Design the link between a robot's knee and its suction foot. It also passes the foot's air. The origin is the knee axis, with the shin upright.

- Knee bracket: a 1.5 mm upright wall, its face 13.5 mm inboard of the axis. It has a 6 mm hole 24 mm below the axis, and round it four 3.4 mm holes on a 14 mm circle. Screws are M3 × 6, from the bracket's side.
- Ankle: a ball 24 mm inboard and 63 mm down. Its hollow M5 stud comes up from below, seats 17 mm above the ball and reaches 6.5 mm in.
- Hose fitting: M5, 4 mm of thread, from above on the same line, with an 8 mm hexagon and a sealing ring under it. It must join the stud's bore without leaking.
- A coil spring, 12.6 mm inside, presses up round the stud and must stay centred.

At knee stall, 51 N pushes the ball inward or outward. Quantity: 12 a year.

Stud and fitting share a line, so one M5 bore through a solid block does three jobs: it holds both and is the air way. The block is 11 mm high, because the two threads need 6.5 + 4 = 10.5 mm. M5 threads do not seal by themselves: the fitting's ring seals on the block's top, and the stud must be screwed home with anaerobic sealant, which also locks it.

The part is milled from 6061, which gives sound threads and no porous walls. A round pad, 21 mm across, bolts to the bracket. At 4.5 mm thick it takes all the thread that an M3 × 6 screw has left behind a 1.5 mm wall, and it leaves the fitting's hexagon free to turn. A pilot of 5.94 × 1.2 mm centres it in the 6 mm hole.

The weakest section is at the lowest screw, 32 mm above the ball, where at least 12 × 4.5 mm is left beside the thread. There 51 N gives 1630 N mm, or 40 MPa.

On the underside a spigot, 12.4 mm across and 2 mm high, centres the spring.

CAD program (OpenSCAD, mm):

```openscad
// Shin. A round pad on the knee cage's inner wall, and a block whose M5 bore joins the ball stud to the tube fitting.

$fn = 96;

COXA = 24;  // knee axis to the pad's middle
FOOT_IN = 24;  // the cup stands this far inboard of the knee
SHIN = 63;  // knee above the ankle's ball
M3 = 3;
M5 = 5;
BREAK = 0.3;  // chamfer at the ends of pilot and spigot
HORN_CIRCLE = 14;
PILOT = 6;  // hole in the bracket that takes the pilot
CAGE_W = 27;
SHIN_PAD_D = 21;
SHIN_PAD_T = 4.5;
SHIN_PILOT_D = PILOT - 0.06;
SHIN_PILOT = 1.2;
SHIN_BLOCK_W = 15;
SHIN_BLOCK_H = 11;
STUD_SEAT = 17;
SPRING_SPIGOT_D = 12.4;
SPRING_SPIGOT = 2;
SHIN_BOTTOM = STUD_SEAT - SHIN;
SPRING_SEAT = SHIN_BOTTOM + SPRING_SPIGOT;
eps = 0.01;

// Puts children on the pad's face, with z pointing out of it.
module on_shin_pad() {
    translate([-CAGE_W / 2, 0, 0])
        rotate([90, 0, 90])
            children();
}

// The shin seen square to its pad.
module shin_outline() {
    offset(r = -SHIN_PAD_T)
        offset(delta = SHIN_PAD_T) {
            translate([0, -COXA])
                circle(d = SHIN_PAD_D);
            translate([-SHIN_BLOCK_W / 2, SPRING_SEAT])
                square([SHIN_BLOCK_W, -COXA - SPRING_SEAT]);
        }
}

// A round peg with a chamfer at its top end.
module peg(d, h) {
    rotate_extrude()
        polygon([
            [0, 0],
            [d / 2, 0],
            [d / 2, h - BREAK],
            [d / 2 - BREAK, h],
            [0, h]
        ]);
}

difference() {
    union() {
        on_shin_pad() {
            translate([0, 0, -SHIN_PAD_T])
                linear_extrude(SHIN_PAD_T)
                    shin_outline();
            translate([0, -COXA, -1])
                peg(SHIN_PILOT_D, SHIN_PILOT + 1);
        }

        // block
        translate([-FOOT_IN - SHIN_BLOCK_W / 2, -SHIN_BLOCK_W / 2, SPRING_SEAT])
            cube([
                FOOT_IN + SHIN_BLOCK_W / 2 - CAGE_W / 2,
                SHIN_BLOCK_W,
                SHIN_BLOCK_H - SPRING_SPIGOT
            ]);

        // spring spigot
        translate([-FOOT_IN, 0, SPRING_SEAT + 1])
            rotate([180, 0, 0])
                peg(SPRING_SPIGOT_D, SPRING_SPIGOT + 1);
    }

    // horn screws
    on_shin_pad()
        translate([0, -COXA, -SHIN_PAD_T - eps])
            for (a = [0:90:270])
                rotate([0, 0, a])
                    translate([HORN_CIRCLE / 2, 0, 0])
                        cylinder(d = M3, h = SHIN_PAD_T + 2 * eps);

    // stud bore
    translate([-FOOT_IN, 0, SHIN_BOTTOM - eps])
        cylinder(d = M5, h = SHIN_BLOCK_H + 2 * eps);
}
```
